This piece ends a square aluminium shaft. It is both the journal that the shaft turns on and the post that a tool arm clamps to.

Heights are from the shaft's end face. The shaft has an 8 mm bore there, 17 mm deep. A plastic bush with a 12 mm bore reaches from 0.2 to 9.2 mm above the face. Beside the post a screw head stands up to 14.4 mm, and the arm must swing over it. The arm's clamp is 10 mm high with a 12 mm bore. A 4 mm hose passes through the middle.

The joint to the shaft must hold 2.85 N m in a stall, and the arm bends the post with 1.5 N m in work and 6.2 N m when it is blocked. It is wiped with alcohol. Two per unit, so 3,400 a year.

The height comes first: 14.4 mm to clear the screw head plus 10 mm of clamp is 24.4 mm, so the post is 25 mm long.

It is turned from 303 stainless, which machines freely, needs no coating and gives the plastic bush a smooth journal. Journal and spigot are turned in one chucking, so they share an axis. The journal is 11.96 mm, for a running fit in the bush.

The spigot is 8.02 mm across and 15 mm long. A plain pilot enters the bore first, then a knurl bites into the aluminium and carries the torque. When the arm is blocked, the spigot bends at 6,200 / 43 = 144 MPa, below yield.

A 5 mm bore passes the hose and leaves the spigot a 1.5 mm wall. Four narrow flats, 11.8 mm across, run over the outer 16 mm only, so the journal stays round but for its edge. Both ends have a 0.5 mm lead-in.

CAD program (build123d, mm):

```python
"""Stub. Journal and tool end; its origin is the shoulder. The spigot's knurl is drawn plain"""

from build123d import *

LEAD_IN = 0.5
STUB_D, STUB_L = 11.96, 25  # 12 h9
STUB_AF, STUB_FLAT_L = 11.8, 16  # four narrow flats, in line with the square's faces
SPIGOT_D, SPIGOT_L = 8.02, 15  # a plain pilot, then a knurl that bites into the seat
STUB_BORE = 5  # passage for the tool's hose or wires
ON_FLOOR = (Align.CENTER, Align.CENTER, Align.MIN)
HANGING = (Align.CENTER, Align.CENTER, Align.MAX)


def circles(part, diameter):
    """The circular edges of that diameter."""
    return part.edges().filter_by(GeomType.CIRCLE).filter_by(lambda e: abs(2 * e.radius - diameter) < 0.001)


def rims(part, diameter, end):
    """The lowest (0) or highest (-1) circular edges of that diameter."""
    return circles(part, diameter).group_by(Axis.Z)[end]


with BuildPart() as stub:
    Cylinder(STUB_D / 2, STUB_L, align=ON_FLOOR)
    Cylinder(SPIGOT_D / 2, SPIGOT_L, align=HANGING)
    Hole(STUB_BORE / 2)
    chamfer(rims(stub, STUB_D, -1) + rims(stub, SPIGOT_D, 0), LEAD_IN)
    with BuildSketch(Plane.XY.offset(STUB_L)):
        Circle(STUB_D)
        Rectangle(STUB_AF, STUB_AF, mode=Mode.SUBTRACT)
    extrude(amount=-STUB_FLAT_L, mode=Mode.SUBTRACT)

result = stub.part
```
